A pipetting probe hangs on a ground, hardened steel rod of 5.93 mm diameter, which slides up and down through two of these bearings in an aluminium block. A row of rack teeth, 4.6 mm wide, is cut into one side of the rod and passes through both. So does a flat, 2.45 mm wide, which runs the rod's whole length a quarter turn from the teeth. Each bearing has a seat of 8.98 mm diameter and 8.5 mm depth, and the bearings' outer ends are 57 mm apart. Speed is up to 150 mm/s. If the lowered probe strikes something, the lower bearing takes about 220 N sideways. No oil may drip into the samples below. At two a robot, 120 are used each year.

Dry running against hardened steel points to a plastic; acetal slides well without oil and turns cleanly to size. In the worst hit the rod is pressed against the bore on the side of its flat, where the flat and the relief for the teeth leave 2.3 mm of its width to bear. 220 N on 2.3 x 8 mm is 12 MPa, which it bears: acetal yields at about 65 MPa.

The outside is 9.02 mm, 0.04 tight in its seat, so nothing else need hold it. Pressing closes the bore by about as much. It is therefore reamed to 6.03 mm, which ends up with 0.06 mm of play on the rod. The 8 mm length stays inside the seat.

Sharp tooth edges would scrape a plain round bore. A relief is broached along the side that faces the teeth: a 5.4 mm arc set 0.6 mm off centre. It is 4.8 mm wide, just more than the teeth, and clears their tops by 0.3 mm, while the rest of the bore still guides the rod.

CAD program (build123d, mm):

```python
"""Rod bush."""

from build123d import *

CUT = Mode.SUBTRACT
ROD_D = 6
BUSH_D = 9
BUSH_L = 8
BUSH_BORE = ROD_D + 0.03
BUSH_RELIEF = (5.4, 0.6)


def circles(d, spots, mode=CUT):
    with Locations(*spots):
        Circle(d / 2, mode=mode)


def turned(*outline):
    """A solid of revolution about z through (radius, z)."""
    with BuildPart() as part:
        with BuildSketch(Plane.XZ):
            Polygon(*outline, align=None)
        revolve(axis=Axis.Z)
    return part.part


def bush_relief():
    with BuildSketch() as relief:
        circles(BUSH_RELIEF[0], [(0, -BUSH_RELIEF[1])], Mode.ADD)
    return relief.sketch


def bush_outline():
    """Radius and height: pressed in, 0.04 tight."""
    r = BUSH_D / 2 + 0.01
    return [(r, 0), (r, BUSH_L)]


with BuildPart() as bush:
    add(turned((BUSH_BORE / 2, 0), *bush_outline(), (BUSH_BORE / 2, BUSH_L)))
    extrude(bush_relief(), amount=BUSH_L, mode=CUT)

result = bush.part
```
